A drone's arm tube opens into its electronics bay. Its far end is at an open hinge, where wash water and crop chemicals get in. The part closes the bay end round the leads.

- Tube: 40 mm outside, 37 mm bore, sawn square.
- Leads, measured from the tube's axis: two of 4 mm diameter at 3.6 to either side and 2 below; one of 3 mm on the centre line, 4 above.
- The leads are tugged lightly whenever the arm folds, and must not rub on the sawn edge.
- The leads are in place before the part goes on. In the bay the two thick ones share a plug of 15.6 x 8.2 mm and the thin one has its own; their far ends are fixed to the motor's controller.
- It has to go in and come out by hand, from the bay side.
- Up to 45 °C, with constant vibration.
- 3,000 a year.

The seal has to follow a sawn tube and hold itself in, so it is a soft plug pressed in EPDM, which stands water and water-based sprays.

The skirt is 37.8 across in a 37 bore, a squeeze of 0.4 all round, and reaches 8 mm in. Its wall is 2.6 thick at the floor and 2.5 where the taper starts, and the inside is hollow, so a thumb can press it home. The last 2 mm taper to 36.2, under the bore, to start it.

A flange 1.5 thick and 39.8 across covers the sawn edge and stops the plug from sliding in. The floor is 3 thick in all. Three holes pass through it at the given places, so each lead lies in rubber well away from the metal.

Holes of the leads' own size would put next to no squeeze on them, and so neither seal nor hold. These are a tenth smaller, 3.6 for the 4 mm leads and 2.7 for the 3 mm one.

Closed holes don't go over leads that share a connector. So one slit runs right through flange, floor and skirt, from the rim above the small hole into that hole and on through the other two; the thick leads go in first. A blade cuts it after pressing and takes no rubber out; the model shows it 0.1 wide. The tube's bore squeezes the slit shut: it takes 0.8 off the plug's width, while a thick lead spreads its hole by only 0.4.

The model, in build123d:

```python
"""Root bung. The tube's axis is z, its sawn end is at z = 0 and the skirt runs in toward +z; the tube's upper side is at -x."""

from build123d import *

LOOM = [(3.6, -2, 4), (-3.6, -2, 4), (0, 4, 3)]  # plus, minus and throttle lead: place to the side of the tube's axis, height above it, diameter
BUNG_L, BUNG_FLANGE, BUNG_WALL, BUNG_GRIP = 8, 1.5, 2.4, 0.4
HOLE_SHARE, SLIT_W = 0.9, 0.1  # a hole's diameter over its lead's; the slit is a blade's cut, drawn this wide
ROOT_D = 40
ROOT_WALL = 1.5
CUT = Mode.SUBTRACT


def outline(points, plane=Plane.XY, radius=0):
    face = Face(Wire.make_polygon([(*p, 0) for p in points]))
    if face.normal_at().Z < 0:
        face = Face(Wire.make_polygon([(*p, 0) for p in points[::-1]]))
    return plane * (face.fillet_2d(radius, face.vertices()) if radius else face)


def about_z(points):
    """A profile of (radius, z), to revolve about z."""
    return outline(points, Plane.XZ)


def slit_foot(a, b):
    """A straight piece of the slit, on the flange's outer face."""
    across = (Vector(*b) - Vector(*a)).normalized() * (SLIT_W / 2)
    return outline([(p[0] + s * across.Y, p[1] - s * across.X) for p, s in ((a, 1), (b, 1), (b, -1), (a, -1))], Plane.XY.offset(-BUNG_FLANGE))


outside = ROOT_D
bore = ROOT_D - 2 * ROOT_WALL

skirt, inside = bore / 2 + BUNG_GRIP, bore / 2 + BUNG_GRIP - BUNG_WALL
with BuildPart() as part:
    revolve(about_z([(0, -BUNG_FLANGE), (outside / 2 - 0.1, -BUNG_FLANGE), (outside / 2 - 0.1, 0), (skirt, 0), (skirt, BUNG_L - 2),
                     (skirt - 2 * BUNG_GRIP, BUNG_L), (inside, BUNG_L), (inside - 0.2, BUNG_FLANGE), (0, BUNG_FLANGE)]), Axis.Z)
    for y, z, d in LOOM:
        with Locations((-z, y)):
            Cylinder(HOLE_SHARE * d / 2, 2 * BUNG_FLANGE, mode=CUT)
    slit = [(-outside / 2, 0), *[(-z, y) for y, z, d in LOOM[::-1]]]  # from the rim through the throttle lead's hole and the minus lead's to the plus lead's
    for a, b in zip(slit, slit[1:]):
        extrude(slit_foot(a, b), BUNG_FLANGE + BUNG_L, mode=CUT)

result = part.part
```
